Here the 600 A supply enters a contactor: from a panel stud into the first turn of a coil. The datum is the coil's axis, x, with y down the panel and z away from it.

Interfaces:
- Coil: 90 mm outside; its first turn, 8 mm thick, lies between x −30 and −22. The joint is brazed, on the +y side, where the turn's end reaches 30 degrees each way.
- Stud: 3/4 in, along z, at x −67, y 78; its seat is at z −53.
- Support: an insulating pillar with its face at x −22. An M8 screw comes through it toward −x at y 77, z −26.

Limits:
- An insulating base lies at z −61.
- Another live part begins at x −16.
- No more than 3.5 A/mm² in the plain strip.
- Tightening the stud's nut must not load the brazed joint alone.

Yearly need: 2,000.

The stud's seat and the coil's turn lie in planes at right angles, so one bend in a flat copper blank joins them. ETP copper 8 mm thick matches the coil's bar and lies in the same plane as its first turn, 6 mm from the next live part.

The upright leg has a hollow of 45.1 mm radius. Against the coil's 45 mm that leaves a 0.1 mm gap for braze. Below it the leg is tapped M8 and drawn against the pillar, which takes the torque of the stud's nut before it reaches the joint.

The palm is 32 mm wide where it bends: 600/256 = 2.3 A/mm². The leg narrows to about 22 mm just above the screw: 600/176 = 3.4 A/mm². The inside bend radius is 10 mm, more than the thickness. The palm ends in an eye 40 mm across with a 22 mm hole, which gives the 19 mm stud about 1.5 mm of play all round. Its underside is 8 mm above the base.

The model, in CadQuery:

```python
"""Line terminal."""

import cadquery as cq

BAR_W = 22
BAR_T = 8
BAR_R = 34
SADDLE_R = BAR_R + BAR_W / 2 + 0.1
LINE_X, LINE_Z, LINE_EYE, LINE_R, LINE_HOLE = -30, -53, (-67, 78), 20, 22  # eye for a 3/4 in power stud
LINE_BOLT = (77, -26)


def outline(*corners):
    """A polygon; a corner's third number is its radius."""
    points = [c[:2] for c in corners]
    shape = cq.Sketch().polygon(points + points[:1])
    for x, y, radius in (c for c in corners if len(c) == 3):
        shape = shape.vertices(cq.selectors.NearestToPointSelector((x, y, 0))).fillet(radius).reset()
    return shape


LINE_R_BEND, LINE_LEG = 10, (59, 91)


def line_leg():
    """The upright of the line terminal, which is brazed to the coil's first turn."""
    knee = LINE_Z + BAR_T + LINE_R_BEND
    leg = outline((LINE_LEG[0], knee), (LINE_LEG[1], knee), (LINE_LEG[1], knee + 8, 10), (62, -2, 25), (58, 24, 6), (30, 20), (30, -20), (LINE_LEG[0], -27, 6))
    return leg.circle(SADDLE_R, mode="s")


def line_palm():
    knee, (x, y) = LINE_X - LINE_R_BEND, LINE_EYE
    palm = outline((knee, LINE_LEG[0]), (knee, LINE_LEG[1]), (x - 22, y + 13, 1), (x - 22, y - 13, 1), (x, y - 13), (x, LINE_LEG[0] + 2))
    return palm.push([LINE_EYE]).circle(LINE_R).circle(LINE_HOLE / 2, mode="s").reset().clean()


x, z, r = LINE_X - LINE_R_BEND, LINE_Z + BAR_T + LINE_R_BEND, LINE_R_BEND
leg = cq.Workplane("YZ", origin=(LINE_X, 0, 0)).placeSketch(line_leg()).extrude(BAR_T)
palm = cq.Workplane("XY", origin=(0, 0, LINE_Z)).placeSketch(line_palm()).extrude(BAR_T)
quarter = (
    cq.Sketch()
    .circle(r + BAR_T)
    .circle(r, mode="s")
    .push([(25, -25)])
    .rect(50, 50, mode="i")
    .reset()
)
bend = (
    cq.Workplane("XZ", origin=(x, LINE_LEG[0], z))
    .placeSketch(quarter)
    .extrude(LINE_LEG[0] - LINE_LEG[1])
)
bolt = cq.Workplane("YZ", origin=(LINE_X, 0, 0)).pushPoints([LINE_BOLT]).circle(4).extrude(BAR_T)  # M8

result = leg.union(bend).union(palm).cut(bolt)
```
